A toy quadcopter has a lit window in its back. The window also serves as the nut for the screws that hold the top of the aircraft together. In mm, z from the floor, x and y from the centre:

- It lies in a canopy seat 22.6 x 42.4, corner radius 2.6, at z 29.1, flush with the canopy's top at z 30. The window below it is 20.6 x 39.6.
- A circuit board's top face is at z 25. Thread-forming screws, 1.4 x 5, come up through it at (±8.4, -12.6) and (±5.5, 14.6) and stand 3.3 above it. The board must be clamped there.
- Four 3 mm lamps at (±7.7, ±18) reach z 30.2 and must show, but not take knocks.
- A foam pad, 5 square, is stuck to the underside at (-2.6, -14), at z 28.8.
- 200,000 a year.

Light has to pass and screws have to hold, so I take a clear ABS, injection moulded. The plate is 22.4 x 42.2 x 0.9 mm, which leaves 0.1 mm a side in the seat.

Four bosses, 3 mm across at the root, reach 4.1 mm down to the board. They press it onto its supports while the screws pull the panel down. The pilot holes are 1.1 mm for the 1.4 mm thread, with a wider mouth so that the first turn doesn't burst the edge. The 3.3 mm of screw ends 0.8 mm short of the plate. A 0.3 mm radius eases each boss into the plate.

The lamps stand in 3.4 mm holes. A rim 0.3 mm high round each one ends at z 30.3, just above the lamp's dome, so a flat surface touches the rim first. A raised land of 0.3 mm gives the foam pad its place.

The model, in CadQuery:

```python
"""Light panel."""

import math
import cadquery as cq

Z_BOARD = 24.2
Z_HUMP = 30
DRAFT, FOAM_DRAFT = 0.7, 2
LEAD_IN, EASE, ROOT_R = 0.3, 0.15, 0.3  # a lead-in's depth, and its width in thin walls; root radius
ROOM = 0.2
BRACE_X = 5.5
TOWER_X, TOWER_Y, CONTACT_Y = 8.4, -12.6, 14.6  # towers: the posts that the board lies on, with a screw up through each
TOWERS = [(side * x, y) for x, y in ((TOWER_X, TOWER_Y), (BRACE_X, CONTACT_Y)) for side in (1, -1)]
PILOT_D = 1.1
BOSS_D = 3
PANEL_W, PANEL_L, PANEL_T, PANEL_R = 22.4, 42.2, 0.9, 2.5
LAMP_X, LAMP_Y, BEZEL_D, BEZEL_H = 7.7, 18, 4.5, 0.3
LAMPS = [(sx * LAMP_X, sy * LAMP_Y) for sy in (-1, 1) for sx in (-1, 1)]
LED_D = 3
PAD_W = 5
PAD_R = 0.8
PAD_SEAT = 0.3
BOARD_T = 0.8
Z_PARTS = Z_BOARD + BOARD_T
BARO_AT = (-2.6, -14)


def lean(height, angle=DRAFT):
    return height * math.tan(math.radians(angle))


def turned(points):
    """A body of revolution about z through (radius, z)."""
    return cq.Workplane("XZ").polyline(points).close().revolve(360, (0, 0, 0), (0, 1, 0))


def pilot(z0, z1):
    """Pilot hole for a thread-forming screw that comes from below."""
    taper = lean(z1 - z0) / 2
    return turned([(0, z0), (PILOT_D / 2 + EASE, z0), (PILOT_D / 2 + taper, z0 + LEAD_IN), (PILOT_D / 2 - taper, z1), (0, z1)])


def copies(body, places):
    """The body at each of the places."""
    return cq.Workplane("XY").pushPoints(places).eachpoint(body.val())


def rounded(width, length, radius):
    return cq.Sketch().rect(width, length).vertices().fillet(radius)


under = Z_HUMP - PANEL_T
panel = (
    cq.Workplane("XY", origin=(0, 0, under))
    .placeSketch(rounded(PANEL_W, PANEL_L, PANEL_R))
    .extrude(PANEL_T, taper=FOAM_DRAFT)
    .faces(">Z")
    .edges()
    .fillet(ROOT_R)
)

bezel = turned([(0, Z_HUMP), (BEZEL_D / 2, Z_HUMP), (BEZEL_D / 2 - BEZEL_H, Z_HUMP + BEZEL_H), (0, Z_HUMP + BEZEL_H)])
hole = LED_D / 2 + ROOM
opening = turned([(0, under), (hole + LEAD_IN, under), (hole, under + LEAD_IN), (hole, Z_HUMP + BEZEL_H), (0, Z_HUMP + BEZEL_H)])
panel = panel.union(copies(bezel, LAMPS)).cut(copies(opening, LAMPS))

# bosses that clamp the board on its towers
boss = turned([(0, Z_PARTS), (BOSS_D / 2 - lean(under - Z_PARTS, 1), Z_PARTS), (BOSS_D / 2, under), (0, under)])
panel = (
    panel.union(copies(boss, TOWERS))
    .edges("%CIRCLE")
    .filter(lambda e: abs(e.Center().z - under) < 1e-4 and abs(e.radius() - BOSS_D / 2) < 1e-4)
    .fillet(ROOT_R)
    .cut(copies(pilot(Z_PARTS, under), TOWERS))
)

# seat for the foam pad, which the panel squeezes onto a barometer on the circuit board
seat = (
    cq.Workplane("XY", origin=(*BARO_AT, under))
    .placeSketch(
        rounded(PAD_W + 2 * PAD_SEAT, PAD_W + 2 * PAD_SEAT, PAD_R + PAD_SEAT),
        rounded(PAD_W, PAD_W, PAD_R).moved(cq.Location(cq.Vector(0, 0, -PAD_SEAT))),
    )
    .loft()
)

result = panel.union(seat)
```
